We need the upper plate of a quadcopter's battery bay, which also carries the flight computer. Take x lengthwise and y across from the middle of the motors.

It rests on six 5 mm posts, tapped M3, at (±37.8, ±21.3) and (95.5, ±21.3). Two upright panels push tabs into it from below, 6 × 2 mm and 1.7 long, at x = 41 and 96, y = ±10. The computer, 0.1 kg, sits on a foam pad 46 × 34 mm centred at x = 52.75; a hard landing at 10 g makes that 10 N. Its wiring plug, 7.6 × 17.7 mm, must pass upward at x = 86, and the receiver's flat lead, about 4 mm wide, near (−15, 21). The pack's leads and connector need open space beyond x = −45. Propellers turn outside y = ±41. Dry use, 2,000 a year.

Ten newtons is little. Between the posts at x = 37.8 and 95.5 the bending moment is at most 10 × 57.7 / 4 = 144 N mm. Across the opening under the computer 33 mm of width is left, so a 2 mm plate sees 144 / (33 × 2² / 6) = 6.5 MPa. Phenolic laminate bears that many times over, is light, and can't short a lead that chafes on it. I rout it from sheet.

The plate is 144 × 53 mm with 5 mm corners. It starts at x = −43 to leave the pack's leads free. The plug gets a 10 × 24 mm window. There is a 37 × 3 mm slot on each side, and one of them takes the flat lead on edge, with room to shift it along. Panel slots are 2.2 mm wide, and the 1.7 mm tabs end below the top face, so they don't stand up under the computer. There are also two diamond openings, a small square one, two 6 mm holes and two spare M3 holes.

The model, in build123d:

```python
"""Top deck."""

import math
from build123d import *

SIDES = (-1, 1)
MOTOR_X, MOTOR_Y = 81, 101
SWEEP = 25  # of each arm, from the cross direction
CORNERS = [(-1, -1), (-1, 1), (1, 1), (1, -1)]  # rotors 1 to 4; 1 and 3 turn clockwise
M3_CLEAR = 3.2
DECK_T = 2
ARM_POST = (-90.5, -5.5)
WINDOW_R, POINT_R = 3, 1.5
TAIL_POST_X = 95.5
TOP_RED, TOP_WHITE, TOP_HALF, TOP_R = -43, 101, 26.5, 5
TOP_SLOT, TOP_SLOT_X, TOP_SLOT_Y = (37, 3), -9.5, 21
TOP_HOLE, TOP_HOLE_AT = 6, (11, 12)
DIAMOND, DIAMOND_X = (30, 20), (1, 53)
TOP_WINDOW, TOP_WINDOW_X = (12, 12), -26
SPARE_HOLE = (89, 18.5)
PLUG_WINDOW = (10, 24)
PANEL_X = 96
TAB_W = 6
TAB_Y = 10
TAB_PLAY = 0.2
BATTERY = (90, 35, 31)
BATTERY_X = -5
STOP_X = BATTERY_X + (BATTERY[0] + DECK_T) / 2  # a second upright panel ends the pack's bay where the craft balances
OUTPUT_X = 86


def on_arm(corner, u, v, z=0):
    """A place on the arm of that corner."""
    s, c = math.sin(math.radians(SWEEP)), math.cos(math.radians(SWEEP))
    return (corner[0] * (MOTOR_X + u * s + v * c), corner[1] * (MOTOR_Y + u * c - v * s), z)


def both_sides(half):
    """An outline that is symmetric about the x axis, from its far half."""
    return half + [(x, -y) for x, y in reversed(half) if y]


ARM_POSTS = [on_arm(c, *ARM_POST)[:2] for c in CORNERS]
POST_Y = abs(ARM_POSTS[0][1])
TAIL_POSTS = [(TAIL_POST_X, s * POST_Y) for s in SIDES]
POSTS = ARM_POSTS + TAIL_POSTS


def tab_slots():
    with BuildSketch() as slots:
        with Locations(*[(x, s * TAB_Y) for x in (PANEL_X, STOP_X) for s in SIDES]):
            SlotCenterToCenter(TAB_W + TAB_PLAY, DECK_T + TAB_PLAY, rotation=90)
    return slots.sketch


slots = tab_slots()
with BuildSketch() as diamond:
    Polygon((DIAMOND[0] / 2, 0), (0, DIAMOND[1] / 2), (-DIAMOND[0] / 2, 0), (0, -DIAMOND[1] / 2), align=None)
    fillet(diamond.vertices(), POINT_R)
with BuildPart() as deck:
    with BuildSketch():
        with Locations(((TOP_RED + TOP_WHITE) / 2, 0)):
            RectangleRounded(TOP_WHITE - TOP_RED, 2 * TOP_HALF, TOP_R)
        with Locations(*[(TOP_SLOT_X, s * TOP_SLOT_Y) for s in SIDES]):
            SlotOverall(*TOP_SLOT, mode=Mode.SUBTRACT)
        with Locations(*[(x, 0) for x in DIAMOND_X]):
            add(diamond.sketch, mode=Mode.SUBTRACT)
        with Locations((TOP_WINDOW_X, 0)):
            RectangleRounded(*TOP_WINDOW, POINT_R, mode=Mode.SUBTRACT)
        with Locations((OUTPUT_X, 0)):
            RectangleRounded(*PLUG_WINDOW, WINDOW_R, mode=Mode.SUBTRACT)
        add(slots, mode=Mode.SUBTRACT)
    extrude(amount=DECK_T)
    with Locations(*POSTS, *both_sides([SPARE_HOLE])):
        Hole(M3_CLEAR / 2)
    with Locations(*both_sides([TOP_HOLE_AT])):
        Hole(TOP_HOLE / 2)

result = deck.part
```
